- Floor of a benchtop sampler's base; its drive, circuit board and walls are mounted on it. 200 a year.
- Positions are x,y in mm from the case's left front corner. Case: 410 × 180 outside, 2 mm sheet, inside bends 2 mm.
- Case flanges beneath, 18 wide, M4: x 28/110/300/382, y 11; x 11/399, y 100.
- Rear wall's flange on top, M4: x 28/110/300/382, y 169. Its outer 18 mm at each end drop past the floor.
- Feet, M4: 28/382,28 and 48/362,230. Rear ones carry up to 30 N each.
- Rail beam on top, 20 wide, M3: x 45/125/205/285/365, y 150.
- Pillars, M4: 80/366,53.
- Motor bracket, M3: 16/36,78. Idler bracket, M3: 363/383,87.7, adjustable ±2.8 in x.
- Circuit board standoffs, M3: x 180/250/320, y 24/61.
- Cable trough, M3: x 30/205, y 108/128. Sensor, M2: 57.5/70.5,92.
- A tower passes behind the case, 8 mm above the floor's underside.

Everything here is a hole position in one plane, so a flat laser-cut plate does the job without a bend. I take 3 mm 5052. That is enough for direct M3 and M2 threads under the trough and sensor, and it sinks the M3 heads under beam and motor bracket.

The edge stays 4.1 mm inside the case, because the case's bends reach 4 mm in. If the case sits 0.5 mm to one side, the edge rides up the 2 mm bend by only 0.04 mm. The rear feet lie outside the case, so the plate runs on to y = 242. This apron starts 36 mm from each end, clear of the rear wall's corners. Each rear foot puts 30 N on a 70 mm lever from the beam. It sits 12 mm from the apron's side, so only about 82 mm of the width carries it: 2,100 / 123 = 17 MPa, and about 0.3 mm of sag. Both are harmless. At 3 mm it leaves 5 mm below the tower.

Feet, case flanges and board get holes for pressed-in M4 nuts and M3 standoffs. The six nuts for the case flanges sit 6.9 mm from the plate's edge, which is the usual minimum for M4. With the edge 4.5 mm inside the case they would have 6.5 mm, 0.4 mm too little, and a fixture would have to hold the edge against bulging while they are pressed in. The idler has two slots, 9 × 3.4 mm, which give its 2.8 mm either way.

CAD program (CadQuery, mm):

```python
"""Chassis. Floor plate; every part of the base is screwed to it"""

import cadquery as cq

SIDES = (-1, 1)
CLEAR = {2: 2.2, 2.5: 2.7, 3: 3.4, 4: 4.5}
PLATE = 3
CLINCH_HOLE = {3: 4.2, 4: 5.4}
BASE_L = 410
BASE_D = 180
FLANGE_HOLE = 11
CHASSIS_INSET = 4.1  # clears the case's bends, and leaves its M4 nuts 6.9 to the edge
APRON_X, APRON_Y = 36, 242  # the floor runs on under the tower's track
FOOT_IN = 28
FOOT_RIM = 12
FEET = [(x, y) for inset, y in ((FOOT_IN, FOOT_IN), (APRON_X + FOOT_RIM, APRON_Y - FOOT_RIM)) for x in (inset, BASE_L - inset)]
CASE_SCREW_X, END_SCREW_Y = (FOOT_IN, 110, BASE_L - 110, BASE_L - FOOT_IN), 100
SHELL_SCREWS = [(x, FLANGE_HOLE) for x in CASE_SCREW_X] + [(x, END_SCREW_Y) for x in (FLANGE_HOLE, BASE_L - FLANGE_HOLE)]
PANEL_SCREWS = [(x, BASE_D - FLANGE_HOLE) for x in CASE_SCREW_X]
PILLARS = [(80, 53), (366, 53)]
IDLER_HUB = 8.6
SENSOR_HOLES = 13
RAIL_Y = 150
RAIL_PITCH = 40
RAIL_SCREWS = [BASE_L / 2 + RAIL_PITCH * (i - 4.5) for i in range(10)]
BEAM_SCREWS = [x + RAIL_PITCH / 2 for x in RAIL_SCREWS[::2]]
X_BELT_Y, X_PULLEY_X, X_BELT_SPAN, X_MOTOR_Y = 79, 26, 360, 64
X_IDLER_X, X_IDLER_Y = X_PULLEY_X + X_BELT_SPAN, X_BELT_Y - IDLER_HUB / 2
MOTOR_FOOT_SCREWS, IDLER_FOOT_SCREWS = [(s * 10, 14) for s in SIDES], [(-23, 13), (-3, 13)]
X_SENSOR = (64, 92)
FLAT_Y = 118
FLAT_CLAMP_SCREW = 10
TROUGH_X = (20, 215)
TROUGH_CLAMP_X = 205
MAIN_BOARD_AT = (175, 10)
MAIN_BOARD_HOLES = [(x, y) for x in (5, 75, 145) for y in (14, 51)]

x0, x1, y0, y1, a0, a1 = CHASSIS_INSET, BASE_L - CHASSIS_INSET, CHASSIS_INSET, BASE_D - CHASSIS_INSET, APRON_X, BASE_L - APRON_X
sensor = [(X_SENSOR[0] + s * SENSOR_HOLES / 2, X_SENSOR[1]) for s in SIDES]
trough = [(x, FLAT_Y + s * FLAT_CLAMP_SCREW) for x in (TROUGH_X[0] + 10, TROUGH_CLAMP_X) for s in SIDES]
board = [(MAIN_BOARD_AT[0] + x, MAIN_BOARD_AT[1] + y) for x, y in MAIN_BOARD_HOLES]
idler = [(X_IDLER_X + x, X_IDLER_Y + y) for x, y in IDLER_FOOT_SCREWS]
countersunk = [(x, RAIL_Y) for x in BEAM_SCREWS] + [(X_PULLEY_X + x, X_MOTOR_Y + y) for x, y in MOTOR_FOOT_SCREWS]

plate = (
    cq.Workplane("XY")
    .polyline([(x0, y0), (x1, y0), (x1, y1), (a1, y1), (a1, APRON_Y), (a0, APRON_Y), (a0, y1), (x0, y1)])
    .close()
    .extrude(PLATE)
    .edges("|Z and (not >Y)")
    .fillet(3)
    .edges("|Z and >Y")
    .fillet(FOOT_RIM)
)

plate = (
    plate.faces(">Z")
    .workplane(origin=(0, 0, 0))
    .pushPoints(FEET + SHELL_SCREWS)
    .hole(CLINCH_HOLE[4])
    .pushPoints(board)
    .hole(CLINCH_HOLE[3])
    .pushPoints(PILLARS + PANEL_SCREWS)
    .hole(CLEAR[4])
    .pushPoints(sensor)
    .hole(2)
    .pushPoints(trough)
    .hole(3)
    .pushPoints(idler)
    .slot2D(9, CLEAR[3])
    .cutThruAll()
)

# Clearance holes for ISO 10642 heads, sunk from below, where the workplane's y is reversed
result = (
    plate.faces("<Z")
    .workplane(origin=(0, 0, 0))
    .pushPoints([(x, -y) for x, y in countersunk])
    .cskHole(CLEAR[3], 2.24 * 3, 90)
)
```
